A brass castor under a doll's-house chair needs its wheel pin. Measure along the pin from the middle of the wheel.

The wheel is 1.7 mm wide with a 0.8 mm bore, and must turn freely. It runs between two fork cheeks, each 0.3 mm thick, whose outer faces are at ±1.3 mm. The cheeks have 0.8 mm holes in line, and round ends of 1.1 mm radius about the pin. The pin must stay in for good and must not squeeze the cheeks onto the wheel.

Load: 5 N across the pin when a finger presses the seat's corner, 3 N the other way if the wheel catches. Motion is slow and occasional. At four per chair, that makes 2,400 a year.

At this size a thread or clip is impractical, so the pin is a rivet. It is turned from ductile C260 brass, 0.7 mm thick, which leaves 0.1 mm of play in the wheel. The body is 2.6 mm long, exactly the width over the cheeks.

One end has a head 1.1 mm across and 0.15 mm thick. The other is a hollow tail with a 0.45 mm bore, flared to the same diameter after assembly. Both overlap the cheek holes by 0.15 mm all round and stay well inside the cheeks' round ends.

The hollow tail keeps the riveting gentle. Its wall is only 0.23 mm², so it flares at an estimated 70 N, which is about 180 MPa in the solid body and shouldn't swell it. A slotted shim beside the wheel keeps the cheeks apart meanwhile. In service, 5 N at the middle of a 2.3 mm span bends the pin with 2.9 N mm on 0.034 mm³, about 85 MPa, or roughly a quarter of its yield.

The part in FreeCAD (millimetres):

```python
"""Castor axle."""

import FreeCAD as App
import Part
from FreeCAD import Vector

FORK_W = 2.6
AXLE_HEAD_D = 1.1
AXLE_HEAD_H = 0.15
AXLE_D = 0.7
AXLE_HOLLOW = 0.45
FLARE_T = 0.15

# Plain rivet with a hollow tail, which is flared while a slotted shim beside the wheel keeps the cheeks apart
head = Part.makeCylinder(AXLE_HEAD_D / 2, AXLE_HEAD_H, Vector(0, 0, -FORK_W / 2 - AXLE_HEAD_H))
shank = Part.makeCylinder(AXLE_D / 2, FORK_W, Vector(0, 0, -FORK_W / 2))
flare = Part.makeCylinder(AXLE_HEAD_D / 2, FLARE_T, Vector(0, 0, FORK_W / 2))
hollow = Part.makeCylinder(AXLE_HOLLOW / 2, 2 * FLARE_T, Vector(0, 0, FORK_W / 2 - FLARE_T))
axle = head.multiFuse([shank, flare]).cut(hollow)

result = axle
Part.show(result)
```
